Caps four upright filter mats in a square roof fan and gives the hood's foam seal a flat seat. Datum: the fan's axis and the tops of four corner posts; mm.

- Posts at (±150, ±150), 14 square at the foot and 12 at the top, each with an 11.4 diameter spigot that continues up to the hood.
- Hood underside: +5.6. Its seal is 5 thick, lies 150 to 161 from the axis on each side, wants 25 to 40% squeeze and presses down with about 210 N in all.
- Mats: 10 thick, 149 to 159 from the axis, tops at +1 before squeezing.
- Supports at -4.5: ribs 143.5 to 148.5 from the axis, every 40; ribs from 159.5 outward, every 70.
- Room: a fan carrier reaches 139 from the axis; the sloping outer wall is at 182 or more.
- Lifted out by hand at each filter change. Mains enclosure, splashes, -10 to +55 °C.
- Yearly need: 4,000.

The frame is a square channel, open downward, injection moulded in flame-retardant PC-ABS. Its top is flat, so the mould parts there and the seal gets an unbroken seat.

The web is 2.5 mm thick. That leaves 3.1 mm under the hood, which squeezes the 5 mm seal by 38%. Two lips, 4.5 mm deep, stand on the ribs inside and outside the mats and carry the seal's load down.

The lips splay by 10°. The channel is 11.6 mm wide at its mouth and 10 mm at the web, so it gathers the mats' soft tops as the frame goes down.

Holes of 12.5 mm pass the spigots with 0.55 mm to spare all round, for moulding spread over the 300 mm pitch. The opening is 293 mm square. With sharp corners it would break into those holes, so its corners have a 16 mm radius, which leaves about 5 mm of web.

CAD program (CadQuery, mm):

```python
"""Filter frame. A channel that caps the mats and bears the hood seal; its splayed lips stand on the ribs inside and outside the mats."""

from math import radians, tan
import cadquery as cq

SCREW_PITCH = 300
WALL = 2.5
DRAFT = 1
FLARE_R = 4
KERB_W = 290
GUTTER = 4
POST_W = 14
FRAME_R, FRAME_HOLE, LIP_H, LIP_ANGLE = 16, 12.5, 4.5, 10
MAT_T = 10
MAT_IN = KERB_W / 2 + GUTTER
MAT_OUT = MAT_IN + MAT_T
FRAME_W = 2 * (MAT_OUT + WALL)


def tapered_square(width, radius, z0, z1, taper):
    """A square block, width at z0, whose sides close towards z1 by `taper` degrees."""
    return (
        cq.Workplane("XY", origin=(0, 0, z0))
        .rect(width, width)
        .extrude(z1 - z0, taper=taper)
        .edges("not #Z")
        .fillet(radius)
    )


mouth, opening = 2 * (MAT_OUT + LIP_H * tan(radians(LIP_ANGLE))), 2 * (MAT_IN - WALL)
top_w = FRAME_W + 2 * (LIP_H + WALL) * tan(radians(DRAFT))

window = (
    cq.Workplane("XY")
    .placeSketch(cq.Sketch().rect(opening, opening).vertices().fillet(FRAME_R))
    .extrude(WALL, taper=DRAFT)
)
screw_holes = (
    cq.Workplane("XY")
    .rarray(SCREW_PITCH, SCREW_PITCH, 2, 2)
    .circle(FRAME_HOLE / 2)
    .extrude(WALL, taper=DRAFT)
)
inner_lips = (
    cq.Workplane("XY")
    .polarArray(MAT_IN - WALL / 2, 0, 360, 4)
    .rect(WALL, SCREW_PITCH - POST_W - WALL)
    .extrude(-LIP_H, taper=LIP_ANGLE)
)

result = (
    tapered_square(top_w, FLARE_R, WALL, -LIP_H, DRAFT)
    .cut(tapered_square(mouth, FLARE_R - WALL, -LIP_H, 0, LIP_ANGLE))
    .cut(window)
    .cut(screw_holes)
    .union(inner_lips)
)
```
